Each side plate of our robot closes a window in the plastic hull, through which the gearbox enters. The joint between them needs a gasket that keeps it to IP67.

Take the axle as datum, x forward. The window is a half circle of radius 38.5 mm behind the axle, with straight edges at y = ±38.5 running forward to x = 101.5, where the corners have a radius of 19. The hull ends in a flat lip that starts at this outline and is 3.5 mm wide.

The lip enters a groove in the plate. The groove is 3 mm deep and reaches from 0.6 mm inside the window outline to 4.1 mm outside it. Plate and hull meet hard on screw bosses, with the lip 1 mm deep in the groove. Nothing moves once it is closed, but the plate may come off for service. Quantity: 500 a year.

With the lip 1 mm into a 3 mm groove, 2 mm is left for the gasket. The screw bosses fix that gap, so the squeeze depends only on the sheet I choose. Closed-cell foam 3 mm thick is pressed by a third. That follows the small waves of a moulded lip without pushing the hull off its bosses.

The ring runs from 0.2 to 3.3 mm outside the window outline, so it is 3.1 mm wide and lies wholly under the lip. About 0.8 mm of groove stays free on either side, where the foam can spread and where it finds room if it is laid a little off.

It is a flat shape, cut by laser from sheet, with no tool to pay for. It has no joint at which water could creep through.

The part in FreeCAD (millimetres):

```python
"""Window gasket."""

import math

import FreeCAD as App
import Part
from FreeCAD import Vector

WINDOW_R, WINDOW_FRONT, WINDOW_CORNER, WINDOW_LIP = 38.5, 101.5, 19, 3.5  # gearbox window in the hull
GASKET_T = 3


def window_outline(grow=0):
    """The gearbox window: round about the axle, with two rounded corners at its front end."""
    r = WINDOW_R + grow
    front = WINDOW_FRONT + grow
    c = WINDOW_CORNER + grow
    x, y = front - c, r - c  # centre of the corner rounding
    d = c * math.sqrt(0.5)
    edges = [
        Part.LineSegment(Vector(0, -r, 0), Vector(x, -r, 0)),
        Part.Arc(Vector(x, -r, 0), Vector(x + d, -y - d, 0), Vector(front, -y, 0)),
        Part.LineSegment(Vector(front, -y, 0), Vector(front, y, 0)),
        Part.Arc(Vector(front, y, 0), Vector(x + d, y + d, 0), Vector(x, r, 0)),
        Part.LineSegment(Vector(x, r, 0), Vector(0, r, 0)),
        Part.Arc(Vector(0, r, 0), Vector(-r, 0, 0), Vector(0, -r, 0)),
    ]
    return Part.Face(Part.Wire([e.toShape() for e in edges]))


outer = window_outline(WINDOW_LIP - 0.2).extrude(Vector(0, 0, GASKET_T))
inner = window_outline(0.2).extrude(Vector(0, 0, GASKET_T))
gasket = outer.cut(inner)

result = gasket
Part.show(result)
```
